The shoulder of a collaborative robot arm is an open tray that holds belt, electronics and cable. It needs a lid. The origin is the joint's axis, y runs along the link, and heights are from the tray's rim.

- Rim: a round end of 62 mm radius at +y, flanks at x = ±58 from y = −61 on, hollow blends of 400 mm radius between the two, a square end at y = −174 with 12 mm corners. The wall is 8 mm wide.
- M3 threads, 7 mm deep, at (0, 57), (±57, 0), (±53, −59), (±53, −119) and (±38, −169).
- Cable rises to 14 mm above the rim, within 25 mm of the centre line.
- People brush against it: no sharp edges, and no screw heads standing on the surface.
- It comes off for service with a hex key.
- It carries no joint load, only knocks. Dusty room. 50 a year.

A lid that people touch should slope and be rounded, yet stand high enough over the cable. At 50 a year, milling from 6061-T6 plate in two set-ups needs no tooling.

It follows the rim, 236 mm long and 124 mm wide, with an upright lip 4 mm high. From there a bevel runs 25 mm inward up to the flat top at 22 mm. Both edges of the bevel are rounded to 6 mm.

The roof is 3 mm thick, which leaves 19 mm inside, 5 mm more than the cable needs. The hollow's sides stand steeper than the outside, so the walls are thickest near the foot. There they make a land about 10 mm wide on the tray's 8 mm wall, with solid metal round each screw.

Nine M3×8 screws sit in 6.2 mm counterbores sunk through the bevel, on 2.5 mm of metal, and reach 5.5 mm into the 7 mm threads. On 3 mm of metal the heads' outer edges would stand up to 0.2 mm proud. On 2.5 mm their tops lie at 5.5 mm, under the bevel's 5.6 mm at their outer edge.

Left sharp, the counterbores' mouths would have a lip of about 47° on the outer side, and people brush against them. So a chamfer that follows the bevel breaks each mouth. On the outer side it is about 0.3 mm wide, and leaves no edge there under 100°. The foot's outer edge is broken by 0.3 mm too.

The model, in FreeCAD:

```python
"""Shoulder cover."""

import math
import FreeCAD as App
import Part
from FreeCAD import Vector

CLEAR = {2: 2.4, 2.5: 2.9, 3: 3.4, 4: 4.5, 5: 5.5, 6: 6.6, 8: 9}
SCREW_INSET = 5


class SHOULDER:
    radius = 62
    half = 58
    blend = 400
    end = -174
    corner = 12
    cover = 22
    bevel = 25
    lip_round = 6
    tip_screws = (0,)
    flank_screws = (0, -59, -119)
    end_screws = 38


class COVER:
    lip = 4
    face_corner = 9
    face_round = 6
    wall = 3
    land = 9.5
    inner_round = 5
    seat = 2.5  # the seat keeps the screws' heads under the bevel
    recess = 6.2
    mouth_edge = 0.4  # the edges are chamfers
    foot_edge = 0.3


def drill(shape, d, depth, places):
    """Cuts holes upward from these places."""
    return shape.cut([Part.makeCylinder(d / 2, depth, place) for place in places])


def polar(radius, angle):
    return radius * math.cos(math.radians(angle)), radius * math.sin(math.radians(angle))


def blend_run(link):
    """How far from the axis the round end has blended into the straight flanks."""
    return math.sqrt((link.radius + link.blend) ** 2 - (link.half + link.blend) ** 2)


def paddle(link, z, inset, corner):
    """A link's outline: a round end, blended into straight flanks, and a square end."""
    run = blend_run(link)
    radius, half, end = link.radius - inset, link.half - inset, link.end + inset
    share = radius / (link.radius + link.blend)
    x, y = (link.half + link.blend) * share, -run * share

    # middles of the blends and of the corners
    turn = math.asin(run / (link.radius + link.blend)) / 2
    blend_x = link.half + link.blend - (link.blend + inset) * math.cos(turn)
    blend_y = -run + (link.blend + inset) * math.sin(turn)
    nip = corner * (1 - math.sqrt(0.5))

    def arc(*points):
        return Part.Arc(*[Vector(px, py, z) for px, py in points]).toShape()

    def line(*points):
        return Part.makeLine(*[Vector(px, py, z) for px, py in points])

    return Part.Wire([
        arc((x, y), (0, radius), (-x, y)),
        arc((-x, y), (-blend_x, blend_y), (-half, -run)),
        line((-half, -run), (-half, end + corner)),
        arc((-half, end + corner), (nip - half, end + nip), (corner - half, end)),
        line((corner - half, end), (half - corner, end)),
        arc((half - corner, end), (half - nip, end + nip), (half, end + corner)),
        line((half, end + corner), (half, -run)),
        arc((half, -run), (blend_x, blend_y), (x, y)),
    ])


def cover_screws(link, height):
    radius = link.radius - SCREW_INSET
    spots = [polar(radius, angle + 90) for angle in link.tip_screws]
    for z in link.flank_screws:
        short = max(blend_run(link) - abs(z), 0)
        on_round = abs(z) < blend_run(link) * radius / (link.radius + link.blend)
        if on_round:
            x = math.sqrt(radius ** 2 - z ** 2)
        else:
            x = link.half + link.blend - math.sqrt((link.blend + SCREW_INSET) ** 2 - short ** 2)
        spots += [(x, z), (-x, z)]
    spots += [(hand * link.end_screws, link.end + SCREW_INSET) for hand in (1, -1)]
    return [Vector(x, y, height) for x, y in spots]


def break_mouths(shape, link):
    """Chamfers the counterbores' mouths, with cones that slant like the bevel."""
    slope = math.atan2(link.cover - COVER.lip, link.bevel)
    cones = []
    for place in cover_screws(link, COVER.lip + SCREW_INSET * math.tan(slope)):
        x, y = place.x, place.y  # made to point the way that the bevel falls
        if abs(link.end - y) < SCREW_INSET + 1:
            x = 0  # toward the square end
        elif math.hypot(x, y) > link.radius:
            y = 0  # toward a flank
        turn = (App.Rotation(Vector(0, 0, 1), math.degrees(math.atan2(y, x)))
                * App.Rotation(Vector(0, 1, 0), math.degrees(slope)))
        sections = []
        for rise in (-1, 1):
            radius = COVER.recess / 2 + COVER.mouth_edge + rise
            section = Part.Wire([Part.Ellipse(Vector(0, 0, 0), radius / math.cos(slope), radius).toShape()])
            section.Placement = App.Placement(place + Vector(0, 0, rise), turn)
            sections.append(section)
        cones.append(Part.makeLoft(sections, True, True))
    return shape.cut(cones)


def cover_room(link):
    return link.cover - COVER.wall


def edges_at(shape, z):
    """The edges that lie at that height."""
    return [e for e in shape.Edges if all(abs(v.Z - z) < 0.01 for v in e.Vertexes)]


def cover(link):
    inset = link.bevel + COVER.wall / 2
    room = Part.makeLoft([paddle(link, -1, COVER.land, COVER.face_corner + inset - COVER.land),
                          paddle(link, cover_room(link), inset, COVER.face_corner)], True, True)
    room = room.makeFillet(COVER.inner_round, edges_at(room, cover_room(link)))

    lip = Part.Face(paddle(link, 0, 0, link.corner)).extrude(Vector(0, 0, COVER.lip))
    bevel = Part.makeLoft([paddle(link, COVER.lip, 0, link.corner),
                           paddle(link, link.cover, link.bevel, COVER.face_corner)], True, True)
    shell = lip.fuse(bevel)
    shell = shell.makeFillet(COVER.face_round, edges_at(shell, link.cover))
    shell = shell.makeFillet(link.lip_round, edges_at(shell, COVER.lip))
    shell = shell.makeChamfer(COVER.foot_edge, edges_at(shell, 0))
    shell = shell.cut(room)
    shell = drill(shell, COVER.recess, link.cover - COVER.seat, cover_screws(link, COVER.seat))
    shell = drill(shell, CLEAR[3], COVER.seat, cover_screws(link, 0))
    return break_mouths(shell, link)


result = cover(SHOULDER)
Part.show(result)
```
